A hollow beam carries suction cups and is also their vacuum tank, at -70 kPa. This part makes its top and back walls.

Datum: the beam's axis at mid-length; x along it, y forward, z up.
- End plates at x ±1,750. Front plate's rear face at y 200.
- Outer faces: top z 140, back y -120.
- Floor: 5 thick, underside at z -140, butting against the back wall.
- Bulkheads at x -625, 0, 625, 1,250 and 1,670, cut to suit the walls.
- Two 26.9 mm pipes enter the back at x -1,250, z 15 and x 1,170, z -40. A G1/4 plug goes in at x -800, z 55.
- A mast's foot plate covers the top from x 1,670 to 1,790. Light pipe stays and a tab sit on the back.

Every seam must be airtight. Twelve a year.

Air pressure sets the thickness. The top is a long panel, 315 clear between back wall and front plate. Held at its edges, it sees 0.07 x 315² / (2 x 5²) = 139 MPa at 5 mm. At 4 mm that would be 217, too close to the 235 yield of this steel.

Top and back come from one S235 sheet, folded once along the 3.5 m length with an inner radius of 8. Two separate plates would add a 3.5 m seam that has to be airtight. The sheet stays open at front and bottom, so the bulkheads can be welded from inside before the front plate closes the box.

The back runs down to z -140 and covers the floor's edge. The pipe holes are 27.2, a 0.3 fit for welding. The plug's thread is cut straight into the 5 mm wall.

The part in CadQuery (millimetres):

```python
"""Beam shell. The top and back of the beam, built along z from the end at the brief's x -1,750; x here is the brief's y (forward), and y its z (up)."""

import cadquery as cq

G14 = 13.16
FIT_UP = 0.3  # on the diameter of a hole that something is welded into
BEAM_HALF = 1750
BEAM_BACK = -120
BEAM_FACE = 200
BEAM_H = 280
BEAM_T = 5
BEAM_R = 8
TANK_PLUG_AT = (-800, 55)
PIPE_D = 26.9
PIPES = {"Long pipe": (-1250, 1400, 15), "Short pipe": (1170, 1330, -40)}  # in the brief's axes: x where it enters the beam, x of the hose, z

inner_corner = (BEAM_BACK + BEAM_T, BEAM_H / 2 - BEAM_T)

shell = (
    cq.Workplane("XY")
    .polyline([
        (BEAM_FACE, BEAM_H / 2),
        (BEAM_BACK, BEAM_H / 2),
        (BEAM_BACK, -BEAM_H / 2),
        (BEAM_BACK + BEAM_T, -BEAM_H / 2),
        inner_corner,
        (BEAM_FACE, BEAM_H / 2 - BEAM_T),
    ])
    .close()
    .extrude(2 * BEAM_HALF)
)

# Sheet that is bent with one inner radius
shell = shell.edges("|Z").edges(cq.selectors.NearestToPointSelector((*inner_corner, BEAM_HALF))).fillet(BEAM_R)
shell = shell.edges("|Z").edges("<X").edges(">Y").fillet(BEAM_R + BEAM_T)

back = cq.Workplane("YZ", origin=(BEAM_BACK, 0, BEAM_HALF))
pipe_holes = (
    back.pushPoints([(z, x) for x, _, z in PIPES.values()])
    .circle((PIPE_D + FIT_UP) / 2)
    .extrude(BEAM_T)
)
plug_hole = (
    cq.Workplane("YZ", origin=(BEAM_BACK, 0, BEAM_HALF))
    .center(TANK_PLUG_AT[1], TANK_PLUG_AT[0])
    .circle(G14 / 2)
    .extrude(BEAM_T)
)

result = shell.cut(pipe_holes).cut(plug_hole)
```
